A hollow plastic core, 69 mm inside, holds stretched rubber open in store. Between x = 340 and 388 mm from its lug end a band of putty lies under the rubber, and the pressure there reaches about 0.4 MPa. The core would creep inward over two years, so it needs backing from inside along that band.

The backing goes in from the wide end, whose mouth is at x = 501 mm, before the rubber is fitted. The bore widens from 69 mm at x = 403 mm to 89 mm at x = 438 mm, and stays that wide to the mouth. The core's own pull strip runs lengthwise through the same bore. It is 4.9 mm wide and, where the bore is 69 mm, lies between 31.7 and 34.2 mm from the axis, and must stay free.

On site this part comes out first, by hand from the wide end, although the squeezed core will be gripping it by then. Plan for 20,000 a year.

Once the core has closed on it, this part can't simply slide out. It therefore unwinds inward: a coil of polypropylene ribbon, 4.9 x 2.5 mm at 5 mm pitch, its turns joined by a thin weld bead that peels.

Thirteen turns reach from about x = 329 to 398 mm. The ends of a coil step back by one pitch, and even there it passes the putty by 5 mm. The outside is 68.8 mm, so it slips into the 69 mm bore with 0.1 mm a side and starts to carry load after little creep.

Each turn has a flat about 21 mm wide. Its outer face is 31.6 mm from the axis, 0.1 mm under the pull strip.

The tail starts at the turn farthest from the hand and returns through the coil, so the pull peels that turn first and the rest follow. Outside the wide mouth it turns back across the opening, which makes a loop for the fingers.

CAD program (FreeCAD, mm):

```python
"""Reinforcing core."""

import FreeCAD as App
import Part
from FreeCAD import Vector
from math import acos, degrees, radians, sin

PITCH = 5
RIBBON_W = 4.9
RIBBON_T = 2.5
WELD, WELD_FOOT = 0.4, 0.6  # one unbroken bead of the same plastic welds each turn to the last, and peels at 30 to 40 N
STEPS = 12  # sections along a bend
NARROW_R = 37
COIL_R = NARROW_R - RIBBON_T / 2
TAIL_PLAY = 0.3
TAIL_R = COIL_R - RIBBON_T - TAIL_PLAY
RED_TURNS, RED_FROM = 13, 396
RED_PLAY = 0.1  # a side: it slips in, and sticks once the sleeves have squeezed the main core onto it
RED_R, FLAT_R, RED_BEND = COIL_R - RIBBON_T - RED_PLAY, TAIL_R - RIBBON_T - RED_PLAY, 12
RED_RUN, RED_DIP, RED_DIP_LENGTH = 53, 12, 84
LOOP_RISE, LOOP_SWING, LOOP_TURN = 37, 35, 86
LOOP_OUT, LOOP_R, LOOP_BACK = 14, 4, 55
RED_START = App.Placement(Vector(RED_FROM, RED_R, 0),
                          App.Rotation(Vector(0, -1, 0), Vector(-1, 0, 0), Vector(0, 0, -1), "ZXY"))


def red_turn():
    """One turn of the reinforcing core: round, but for the flat on top."""
    corner = degrees(acos((FLAT_R - RED_BEND) / (RED_R - RED_BEND)))
    knee, flat = ("BEND", corner, RED_BEND, PITCH), ("FEED", 2 * (RED_R - RED_BEND) * sin(radians(corner)))
    return [("BEND", 270 - corner, RED_R, PITCH), knee, flat, knee, ("BEND", 90 - corner, RED_R, PITCH)]


def red_tail():
    """From its far turn back through its bore, to a loop outside the wide end."""
    return [("BEND", 90, RED_R - RED_BEND, PITCH), ("TURN", -90), ("BEND", 90, RED_BEND, 0), ("FEED", RED_RUN),
            ("TURN", -90), ("BEND", RED_DIP, RED_BEND, 0), ("FEED", RED_DIP_LENGTH),
            ("TURN", 180), ("BEND", LOOP_RISE, 2 * RED_BEND, 0), ("TURN", 90), ("BEND", LOOP_SWING, RED_BEND, 0), ("FEED", LOOP_OUT),
            ("TURN", -90), ("BEND", LOOP_TURN, LOOP_R, 0), ("FEED", LOOP_BACK)]


def bent(angle, radius, pitch):
    return App.Placement(Vector(0, pitch * angle / 360, 0), App.Rotation(Vector(0, 1, 0), angle), Vector(radius, 0, 0))


def places(at, moves):
    """For each feed and bend, the places that the ribbon's section passes."""
    turned = 0
    for move, amount, *bend in moves:
        if move == "TURN":
            turned += amount
            continue
        if bend:
            steps = [bent(amount * i / STEPS, *bend) for i in range(STEPS + 1)]
        else:
            steps = [App.Placement(), App.Placement(Vector(0, 0, amount), App.Rotation())]
        turn = App.Placement(Vector(0, 0, 0), App.Rotation(Vector(0, 0, 1), turned))
        run = [at * turn * step * turn.inverse() for step in steps]
        at = run[-1]
        yield run


def flank(at, side, neighbour):
    """One edge of the ribbon's section, from corner to corner, with its half of the weld's bead, which lies halfway to the neighbouring turn."""
    edge = at.multVec(Vector(0, side * RIBBON_W / 2, 0))
    across = at.Rotation.multVec(Vector(side, 0, 0))
    beside = at.multVec(Vector(0, side * PITCH, 0)) if neighbour is None else neighbour.Base
    waist = (at.Base + beside) * 0.5
    foot = waist - at.Rotation.multVec(Vector(0, side * (PITCH - RIBBON_W) / 2, 0))
    levels = [(edge, RIBBON_T), (foot, WELD_FOOT), (waist, WELD)]
    return [middle - across * (size / 2) for middle, size in levels] + [middle + across * (size / 2) for middle, size in levels[::-1]]


def spline(points):
    curve = Part.BSplineCurve()
    curve.interpolate(Points=list(points), Parameters=[float(i) for i in range(len(points))])
    return curve


start = RED_START
coil = RED_TURNS * red_turn()
tail = red_tail()
per_turn = len(red_turn())

runs, faces, outlines = list(places(start, [*coil, *tail])), [], []
for n, run in enumerate(runs):
    ahead, behind = [runs[k] if 0 <= k < len(coil) and n < len(coil) else [None] * len(run) for k in (n + per_turn, n - per_turn)]
    sections = [flank(at, 1, one) + flank(at, -1, other) for at, one, other in zip(run, ahead, behind)]
    edges = [spline(points) for points in zip(*sections)]
    welded = {2: ahead[0], 8: behind[0]}  # the beads' waists, where a turn is one with its neighbours
    faces += [a.makeRuledSurface(b).toShape() for side, (a, b) in enumerate(zip(edges, edges[1:] + edges[:1])) if welded.get(side) is None]
    outlines += sections
faces += [Part.Face(Part.makePolygon(end + end[:1])) for end in (outlines[0], outlines[-1])]

skin = Part.makeCompound(faces)
skin.sewShape()

result = Part.makeSolid(skin.Shells[0])
Part.show(result)
```
